Once a servo motor's coils are wound, the open mouth of each of its twelve slots has to be shut, so that no wire can reach the iron or the rotor. The teeth stand every 30 degrees. Measured from the axis along a tooth, the slot insulation's lips end at 23.75 mm and the copper starts at 24.15 mm; across, the lips reach from 2.95 to 5.3 mm from each tooth's centre line, and the stack is 60 mm long with the insulation standing 3 mm out at each end. The piece goes in lengthwise, works at 680 V DC and up to 155 °C, and is needed 120,000 times a year.

Only 0.4 mm is free between lips and copper, so this is a strip 0.35 mm thick. PPSU takes the heat and is stiff enough at that thickness to be pushed in from one end.

The two lips belong to neighbouring teeth and lean 30 degrees to each other. The section is therefore a shallow V whose wings lie flat on them. Each wing ends 3.2 mm from its tooth's centre line. It overlaps the lip by 2.1 mm, which lengthens the way round the edge, and keeps 0.25 mm from the insulated side wall so that it slides.

At 72 mm it stands 6 mm out of the stack at each end, 3 mm past the slot insulation, and covers the wires where they begin to turn. The section is constant, so a drawn profile is simply cut to length.

CAD program (CadQuery, mm):

```python
"""Slot wedge. It is pushed in after winding, between the liner's lips and the coils, and shuts the slot's mouth."""

import math
import cadquery as cq

STACK = 60
TEETH = 12
SLOT_ANGLE = 360 / TEETH
TIP_BACK = 23.4
LINER_T = 0.35
WEDGE_T, WEDGE_WING, WEDGE_PROUD = 0.35, 3.2, 6  # thickness, each wing's end from its tooth's centre line, length out of the stack at each end


def polar(radius, degrees):
    return radius * math.cos(math.radians(degrees)), radius * math.sin(math.radians(degrees))


def beside_tooth(along, across, side):
    """A point measured along and across the tooth on one side of the slot that lies on X."""
    (c, s) = polar(1, SLOT_ANGLE / 2)
    return along * c + across * s, side * (along * s - across * c)


line = lambda along: [beside_tooth(along, WEDGE_WING, -1), (along / polar(1, SLOT_ANGLE / 2)[0], 0), beside_tooth(along, WEDGE_WING, 1)]
wedge = (
    cq.Workplane("XY")
    .polyline(line(TIP_BACK + LINER_T) + line(TIP_BACK + LINER_T + WEDGE_T)[::-1])
    .close()
    .extrude(STACK + 2 * WEDGE_PROUD)
)

result = wedge
```
